A visible ring bridges the gap between a robot's fixed base and its turning shoulder. It stays with the base and gives the shoulder's seal a face to run on.

Heights are from the top of the base's spigot:

- Base: spigot 142 across, from −14 to 0, above a shoulder 149 across at −14.
- Joint drive: 142 across, rises through the ring from 0 to beyond +22. The ring may not touch it.
- Shoulder: 156 across, begins at +23 and turns 380 degrees.
- Seal: rides with the shoulder. Its lip rubs at about 150 diameter on a flat face at +22.

The ring carries no load but the lip's pressure and knocks. The joint is washed down and must keep IP67. We build 300 a year, and the outside should flow from one diameter to the other.

With so little load, the neighbours' diameters decide nearly everything. I turn the ring from 6061-T6 tube in soft jaws and paint the outside.

It is 36 mm high, from the base's shoulder to the seal's track. The lower bore is 142.1, which leaves 0.1 mm on the diameter for adhesive over 13 mm of the spigot, above a 0.5 mm lead-in. Bonding needs no screw heads on the outside and closes the joint against water.

Just below the spigot's top, at −0.5, the bore opens to 146, which clears the drive by 2 mm all round. A 142.1 bore that ran even 0.5 mm past the spigot would stand only 0.05 mm off the drive, where a slight offset or a smear of adhesive makes them touch. The top is a flat face from 146 to 156, so the lip at 150 runs well inside both edges.

Outside, an arc runs from 149 through 151 at mid height to 156. The wall is thinnest where the 146 bore starts, at 2.1 mm, and 5 at the top. Soft jaws keep it round in the chuck.

The part in build123d (millimetres):

```python
"""J1 ring."""

import math
from collections import namedtuple
from dataclasses import dataclass, replace
from build123d import *

BOND = 0.1  # room for adhesive, on the diameter
LEAD_IN = 0.5
HEAD_D = {3: 5.5, 4: 7, 5: 8.5, 6: 10, 8: 13, 10: 16}
SEAL_W = 4
BRAKE_PILOT = 1.5
MOTOR_WALL = 7.5
WINDING_GAP = 1.5
SPIGOT_H = 2
TIP_ROOM = 2  # behind the output's seal, for the shaft's lead-in
PLATE_T = 6.5
PLATE_SPIGOT = 4
MESH_SETBACK = 2.5
RING_OFFSET = 1
GENERATOR_HUB = 7
GENERATOR_RECESS = 3.5
SENSOR_LAND = 1
SPLINE_SCREWS = 16
PCB_T = 1.6
SPACER_SHORT = 3
SPACER_ENCODER = 8
ENCODER_SHIM = 0.3  # under the board's spacers; chosen from 0.1 to 0.5 to suit the measured magnet ring, so that the air gap holds within 0.05
MAGNET_T = 2.7
ENCODER_CHIP_H = 0.9
ENCODER_AIR = 0.4
MAGNET_GAP = ENCODER_SHIM + SPACER_ENCODER - ENCODER_CHIP_H - ENCODER_AIR - MAGNET_T  # from the brake to the magnet ring
LEAD_ANGLE, LEAD_WAY = 40, 6  # motor and brake leads pass the board at this angle from its screws
SnapRing = namedtuple("SnapRing", "groove groove_w t width")  # type SW, without lugs


@dataclass(frozen=True)
class Core:
    """What several sizes of drive share along the axis: diameters, and the brake's length."""
    name: str
    shaft: float
    shaft_bore: float
    bearing: float
    seal: float
    sleeve: float
    sleeve_bore: float
    brake: float
    brake_length: float
    brake_circle: float
    magnet: float
    board: float
    lead_circle: float
    pole_pairs: int
    pole_w: float
    snap: SnapRing

    post = property(lambda c: c.brake_circle / 2)
    brake_disc = property(lambda c: c.lead_circle - LEAD_WAY - 3)  # a wall stays between it and the motor's leads
    nose = property(lambda c: c.bearing + 6)
    tail = property(lambda c: c.shaft - 1)
    magnet_bore = property(lambda c: c.shaft - 1.5)
    master_track = property(lambda c: 2 * c.pole_pairs * c.pole_w / math.pi)


LARGE = Core("large", 30, 23, 42, 37, 20, 16, 76, 17, 64, 56, 84, 67, pole_pairs=64, pole_w=1.28, snap=SnapRing(29, 1.6, 1.5, 2.3))
SMALL = Core("small", 20, 15.5, 32, 26, 14, 11, 52, 14, 45, 34.5, 64, 43, pole_pairs=32, pole_w=1.5, snap=SnapRing(19.2, 1.3, 1.2, 1.75))
NECKS = {LARGE: replace(LARGE, name="neck", shaft=26, seal=34), SMALL: replace(SMALL, name="small neck", shaft=18, seal=24)}


@dataclass(frozen=True)
class Sensor:
    """A spoked torque sensor: its hub is bolted and pinned to the gear, its rim to the next link's web.
    The spokes are narrow and deep: torque bends them sideways, to between 0.3 and 1.4 mV/V at the drive's rated torque, and they are stiff against tilt."""
    name: str
    core: Core
    d: float
    t: float
    hub: float
    window: float
    spoke: float
    spoke_length: float
    spoke_slot: float
    hub_circle: float
    rim_circle: float
    screw: int
    dowel: int
    web: float
    hub_dowel: tuple

    opening = property(lambda s: s.rim_circle - HEAD_D[s.screw] - 4)
    spigot = property(lambda s: s.core.sleeve + 5)
    spoke_r = property(lambda s: (s.hub + s.window) / 2)
    hub_holes = property(lambda s: bolt_circle(s.hub_circle, 8))
    hub_dowels = property(lambda s: bolt_circle(s.hub - 9, 2))
    rim_holes = property(lambda s: bolt_circle(s.rim_circle, 8))
    dowel_hole = property(lambda s: [(s.rim_circle / 2, 0)])


SENSOR_LARGE = Sensor("large", LARGE, 122, 15, 76, 8, 6, 16, 6, 58, 109, 8, 4, 10, (5, 12))
SENSOR_SMALL = Sensor("small", SMALL, 72, 8, 44, 5, 2.5, 10, 4, 33, 63, 4, 3, 6, (3, 8))


@dataclass(frozen=True)
class Drive:
    """Hollow servo drive with a hat-type strain wave gear. z = 0 is its mounting face, +z its output. Drives of one kit share shaft and sleeve."""
    size: int
    sensor: Sensor
    kit: str
    d: float
    circle: float
    screw: int
    screws: int
    stator: float
    stator_length: float
    flange_t: float
    brim_t: float
    race: float
    race_w: float
    flex: float
    spline: float
    spline_w: float
    spline_circle: float
    output_t: float
    ratio: int

    core = property(lambda d: d.sensor.core)
    brake = property(lambda d: "large" if d.kit == "long" else d.kit)
    body = property(lambda d: d.stator + 2 * MOTOR_WALL)
    pilot = property(lambda d: d.body + 2)
    rotor = property(lambda d: max(round(0.62 * d.stator), d.core.bearing))  # the front bearing passes through the stator
    brim_bore = property(lambda d: d.circle - 2 * d.screw - 1)
    spline_bore = property(lambda d: d.flex + 3)
    holes = property(lambda d: bolt_circle(d.circle, d.screws))
    dowel_hole = property(lambda d: [(d.circle / 2, 0)])
    spline_holes = property(lambda d: bolt_circle(d.spline_circle, SPLINE_SCREWS))
    plate_holes = property(lambda d: bolt_circle(d.stator + MOTOR_WALL + 0.5, 4, 15))
    lead = property(lambda d: polar(d.stator / 2 - 4, 180 + LEAD_ANGLE))
    earth = property(lambda d: polar(d.body / 2 - 3.2, -LEAD_ANGLE))
    front = property(lambda d: NECKS[d.core])
    # Stations toward the output
    z_race = property(lambda d: d.flange_t + d.brim_t)
    z_pilot = property(lambda d: d.flange_t + d.brim_t - 0.8)
    z_spline = property(lambda d: d.z_race + d.race_w + RING_OFFSET)
    z_output = property(lambda d: d.z_spline + d.spline_w)
    z_sensor = property(lambda d: d.z_output + d.output_t + SENSOR_LAND)
    z_seal = property(lambda d: d.z_output - SPIGOT_H)
    z_tip = property(lambda d: d.z_seal + SEAL_W + TIP_ROOM - 0.5)
    z_link = property(lambda d: d.z_sensor + d.sensor.t)
    z_web = property(lambda d: d.z_link + d.sensor.web)
    z_generator = property(lambda d: (d.z_spline - GENERATOR_HUB, d.z_output - MESH_SETBACK - GENERATOR_RECESS))  # between its two snap rings
    z_neck = property(lambda d: d.z_generator[1] + GENERATOR_RECESS)
    # Stations toward the encoder
    z_wall = property(lambda d: -d.stator_length - 2 * WINDING_GAP)
    z_plate = property(lambda d: d.z_wall - PLATE_SPIGOT)
    z_brake = property(lambda d: d.z_plate - PLATE_T)
    z_bearing = property(lambda d: d.z_brake - BRAKE_PILOT)
    z_back = property(lambda d: d.z_brake - d.core.brake_length)
    z_magnet = property(lambda d: d.z_back - MAGNET_GAP)
    z_board = property(lambda d: d.z_back - ENCODER_SHIM - SPACER_ENCODER)
    z_bracket = property(lambda d: d.z_board - PCB_T - SPACER_SHORT)


DRIVE_32 = Drive(32, SENSOR_LARGE, "large", d=142, circle=132, screw=5, screws=12, stator=104, stator_length=23, flange_t=5, brim_t=4,
                 race=116, race_w=22, flex=82, spline=110, spline_w=14, spline_circle=100, output_t=12, ratio=160)
DRIVE_17 = Drive(17, SENSOR_SMALL, "small", d=80, circle=74, screw=3, screws=12, stator=50, stator_length=22, flange_t=5, brim_t=3,
                 race=64, race_w=16, flex=44, spline=60, spline_w=9, spline_circle=54, output_t=9, ratio=100)


@dataclass(frozen=True, eq=False)
class Axle:
    """One axis. mount: from the carrying link's corner to the drive's face. The other stations run from that face:
    seam, where the seal's lip rubs, 1 mm short of the turning link; step, where the carrier's skin ends; nose, where its spigot ends; back, behind its flange."""
    name: str
    drive: Drive
    mount: float
    seam: float
    seam_d: float
    skirt_bore: float
    step: float
    back: float
    nose: float = None
    nose_d: float = None


J1 = Axle("J1", DRIVE_32, mount=97, seam=22, seam_d=156, skirt_bore=146, step=-14, back=-18, nose=0, nose_d=142)
J6 = Axle("J6", DRIVE_17, mount=63, seam=34, seam_d=91, skirt_bore=82, step=14, back=-11, nose=22, nose_d=87)
BASE_NECK = 149


def polar(r, degrees):
    return r * math.cos(math.radians(degrees)), r * math.sin(math.radians(degrees))


def bolt_circle(d, count, start=None):
    start = 180 / count if start is None else start
    return [polar(d / 2, start + 360 * k / count) for k in range(count)]


def chamfered(profile):
    """A closed profile of (diameter, z) or (diameter, z, chamfer), as (radius, z) with the chamfers cut."""
    corners, out = [Vector(p[0] / 2, p[1]) for p in profile], []
    for k, (p, here) in enumerate(zip(profile, corners)):
        beside = (corners[k - 1], corners[(k + 1) % len(corners)])
        out += [here + (q - here).normalized() * p[2] for q in beside] if len(p) > 2 else [here]
    return [(v.X, v.Y) for v in out]


RING_D = {J1: (BASE_NECK, 151), J6: (93, 91.8)}  # at the casting, and half way to the seam
axle = J1

root, middle = RING_D[axle]
seat, ledge = axle.nose_d + BOND, axle.nose - LEAD_IN  # the narrow bore ends below the drive
inside = chamfered([(axle.seam_d, axle.seam), (axle.skirt_bore, axle.seam), (axle.skirt_bore, ledge), (seat, ledge), (seat, axle.step, LEAD_IN), (root, axle.step)])
with BuildPart() as piece:
    with BuildSketch(Plane.XZ):
        with BuildLine():
            Polyline(*inside)
            ThreePointArc(inside[-1], (middle / 2, (axle.step + axle.seam) / 2), inside[0])
        make_face()
    revolve(axis=Axis.Z)

result = piece.part
```
